This part turns a piston's 5 mm push into 5 mm of outward travel at each of two jaws. The datum is the body's front face on the piston's axis, jaws closed.

- Each jaw has a roller, 5.97 mm in diameter and 6 mm long, 2.5 mm behind the face and 7 mm off the axis; 12 mm off when open. Its fork has a 6.4 mm gap, closed in front by a floor at 45 degrees, 6.6 mm from the roller's axis.
- The 8 mm rod ends in a shoulder 11 mm back, with a 4.8 mm pilot, 1.5 mm long, tapped M3 for 4.5 mm of thread.
- The body has an upright guide slot, 5.975 mm wide with flanks 19 mm high, and room 35 mm wide to 7 mm back, then 24 mm wide and 10 mm high to 11.6 mm. Ahead of the face, two cheeks leave a channel 13 mm high.
- When open, nothing may pass 15 mm ahead of the face.

The pull is 350 N, all on one roller if a jaw is blocked. Greased; 400 a year.

Equal travel of piston and jaws means slots at 45 degrees. Line contact with the rollers needs a hard surface, so the yoke is milled from 16MnCr5, case-hardened and ground.

The plate is 6 mm thick for the 6.4 mm forks. Its 6 mm slots are open at their outer ends and finish in 6.2 mm relief holes, so a straight wheel can grind both flanks. The prong in front of each slot takes the closing force. With the jaws open and both gripping, that is 249 N at 8.7 mm from the relief: 249 × 8.7 / 10.2 = 210 MPa, and twice that if one jaw is blocked.

The spine is 5.94 mm wide, 19 mm high and 5.4 mm long, with 0.035 mm of play in the guide. It keeps the jaws centred and shares the side force with the rod.

The nose ends 6 mm ahead, which suits a stock M3 × 20 screw. Open, its head reaches 14 mm. The 5 mm pilot hole lets the yoke settle in its guide before tightening.

The model, in build123d:

```python
"""Yoke. Its two cam slots move the jaws 1:1 with the piston; pushed forward, it opens them. Its spine runs in the body. Origin: on the piston's axis in the body's front face, with the jaws closed; X points forward, Y along the jaws' travel, Z up."""

from math import radians, sin, tan
from build123d import *

CLEARANCE = {3: 3.4, 4: 4.5}
POINT = 140  # drill point
EDGE = 0.2
LEAD_IN = 0.3
HARD_COAT = 0.025  # hard anodising of body and cheeks; half of it grows on each face, so it takes this much from a fit
GUIDE_PLAY = 0.035  # left in each guide after the coat
GUIDE_GAP = HARD_COAT + GUIDE_PLAY
YOKE_ROOM_DEPTH = 11.6
GUIDE_W, GUIDE_H = 6, 19  # the upright slot in which the yoke's spine runs
STROKE = 5
BORE_FLOOR_X = -19.5
PISTON_X = BORE_FLOOR_X - STROKE
ROD_L, ROD_IN_PISTON = 19, 4
ROD_X = PISTON_X - ROD_IN_PISTON
PILOT_D = 5
ROOT_R = 0.5  # inside corners, for the quench
WEDGE = 45
PIN_X = -2.5
PIN_Y = 7
END_SPARE = 0.6  # room beyond each end of the stroke, so that only the piston meets a stop
YOKE_NOSE_X, YOKE_SCREW = 6, (3, 20)
YOKE_W, YOKE_T = 31, 6
YOKE_REAR_X = END_SPARE - YOKE_ROOM_DEPTH
SPINE_W, SPINE_L, SPINE_R = GUIDE_W - GUIDE_GAP, -YOKE_REAR_X - STROKE - END_SPARE, 0.4
CAM_W, PRONG, OVERTRAVEL = 6, 3.3, 1.3  # the slots are open at their outer ends
RELIEF_D, RELIEF_PAST = 6.2, 1.6  # a hole at the inner end, in which the ground flanks run out
CAM_L = STROKE / sin(radians(WEDGE))
CAM = Location((PIN_X, PIN_Y, 0), (0, 0, -WEDGE))  # on the far roller with the jaws closed, X along its slot toward the relief
PILOT_L = ROD_X + ROD_L - YOKE_REAR_X


def hole(*steps, mouth=0.0, point=False):
    """A stepped hole down from z = 0: (diameter, depth) each, with a chamfered mouth and a drill's point."""
    r = steps[0][0] / 2
    outline, top = [(0, 0)] + [(r + mouth, 0)] * bool(mouth), mouth
    for d, depth in steps:
        outline += [(d / 2, -top), (d / 2, -depth)]
        top = depth
    outline.append((0, -top - point * steps[-1][0] / 2 / tan(radians(POINT / 2))))
    return revolved(outline)


def revolved(outline):
    """A solid about Z from its half section: (radius, z) points, with a third size where the corner is rounded."""
    with BuildPart(mode=Mode.PRIVATE) as turned:
        with BuildSketch(Plane.XZ) as section:
            with BuildLine():
                Polyline(*[point[:2] for point in outline], close=True)
            make_face()
            for r, z, blend in (point for point in outline if len(point) == 3):
                fillet(near(section.vertices(), r, z), blend)
        revolve(axis=Axis.Z)
    return turned.part


def face_at(origin, normal):
    return Plane(origin=origin, z_dir=normal)


def cut(tool, *planes):
    with Locations(*planes):
        add(tool, mode=Mode.SUBTRACT)


def near(vertices, x, y):
    return vertices.sort_by_distance((x, y, 0))[0]


def yoke_outline():
    with BuildSketch(mode=Mode.PRIVATE) as outline:
        with Locations((YOKE_REAR_X, 0)):
            Rectangle(YOKE_NOSE_X - YOKE_REAR_X, YOKE_W / 2, align=Align.MIN)
        with Locations(CAM * Pos(-CAM_L - OVERTRAVEL, CAM_W / 2 + PRONG)):
            Rectangle(YOKE_W, YOKE_W, align=(Align.MIN, Align.MAX), mode=Mode.INTERSECT)
        mirror(about=Plane.XZ)
    return outline.sketch


def cam_slots():
    with BuildSketch(mode=Mode.PRIVATE) as slots:
        with Locations(CAM * Pos(RELIEF_PAST, 0)):
            Circle(RELIEF_D / 2)
            Rectangle(2 * CAM_L, CAM_W, align=(Align.MAX, Align.CENTER))
        mirror(about=Plane.XZ)
    return slots.sketch


def yoke_spine(width=SPINE_W):
    with BuildSketch(mode=Mode.PRIVATE) as spine:
        with Locations((YOKE_REAR_X, 0)):
            RectangleRounded(SPINE_L, width, SPINE_R + (width - SPINE_W) / 2, align=(Align.MIN, Align.CENTER))
    return spine.sketch


with BuildPart() as yoke:
    Box(YOKE_W, YOKE_W, YOKE_T)
    extrude(yoke_spine(), amount=GUIDE_H / 2, both=True)
    fillet(yoke.edges(Select.NEW), ROOT_R)
    extrude(yoke_outline(), amount=GUIDE_H, both=True, mode=Mode.INTERSECT)
    chamfer([e for e in yoke.edges().filter_by(Plane.XY) if e.center().X > YOKE_REAR_X + EDGE and (abs(e.center().Y) > GUIDE_W or e.center().X > 0)], LEAD_IN)
    extrude(cam_slots(), amount=YOKE_T / 2, both=True, mode=Mode.SUBTRACT)
    cut(hole((PILOT_D, PILOT_L + LEAD_IN), (CLEARANCE[YOKE_SCREW[0]], YOKE_NOSE_X - YOKE_REAR_X), mouth=LEAD_IN), face_at((YOKE_REAR_X, 0, 0), (-1, 0, 0)))

result = yoke.part
```
